- Purpose: holds a 6 mm rod across the rims of three wire sheaves, so that slack wire can't leave the grooves.
- Datum: the sheaves' axis. The rims have a radius of 62 mm.
- The thinnest wire is 1.2 mm.
- The rod is an M6 screw, 90 mm long, parallel to the axis, with a thin nut for locking.
- The arm sits on the end of the fixed axle under an M6 screw, flat against a second arm that leans the other way. The operator may turn it aside when threading wire.
- Load: slack wire only, under 8 N.
- Indoors, sometimes damp.
- Two per stand, 400 a year.

The gap at the rim has to be smaller than the thinnest wire. With the rod's centre at 66 mm, its near side is at 63, which leaves 1 mm. But the root hole is 0.6 mm wider than its screw, so the arm can be clamped 0.3 mm further in or out: the gap is then anything from 0.7 to 1.3 mm, and 1.2 mm wire can slip through. So the tapped hole is 65.7 mm from the root hole. That gives 0.4 to 1 mm: too little for 1.2 mm wire, yet enough to clear a turning sheave.

A flat strip does it, 81.7 x 16 mm with 5 mm corners. It is 6 mm thick to give the rod one diameter of thread; the nut then locks it. The root has a plain 6.6 mm hole, so the arm can be swung once its screw is loosened.

It is mild steel S235, cut by laser, then drilled and tapped, tumbled so that no edge catches the wire or a finger, and zinc plated.

The part in FreeCAD (millimetres):

```python
"""Keeper arm."""

import FreeCAD as App
import Part
from FreeCAD import Vector

CLEAR = {3: 3.4, 4: 4.5, 5: 5.5, 6: 6.6, 8: 9, 10: 11, 12: 13.5}
KEEPER_R = 65.7  # with 0.3 of play at the root, the rod passes 0.4 to 1 from the rims
KEEPER_W = 16
KEEPER_T = 6

arm = Part.makeBox(
    KEEPER_R + KEEPER_W, KEEPER_W, KEEPER_T, Vector(-KEEPER_W / 2, -KEEPER_W / 2, 0)
)
upright = [e for e in arm.Edges if e.BoundBox.ZLength > KEEPER_T / 2]
arm = arm.makeFillet(5, upright)

pivot_hole = Part.makeCylinder(CLEAR[6] / 2, KEEPER_T + 2, Vector(0, 0, -1))
rod_hole = Part.makeCylinder(6 / 2, KEEPER_T + 2, Vector(KEEPER_R, 0, -1))

result = arm.cut(pivot_hole).cut(rod_hole)
Part.show(result)
```
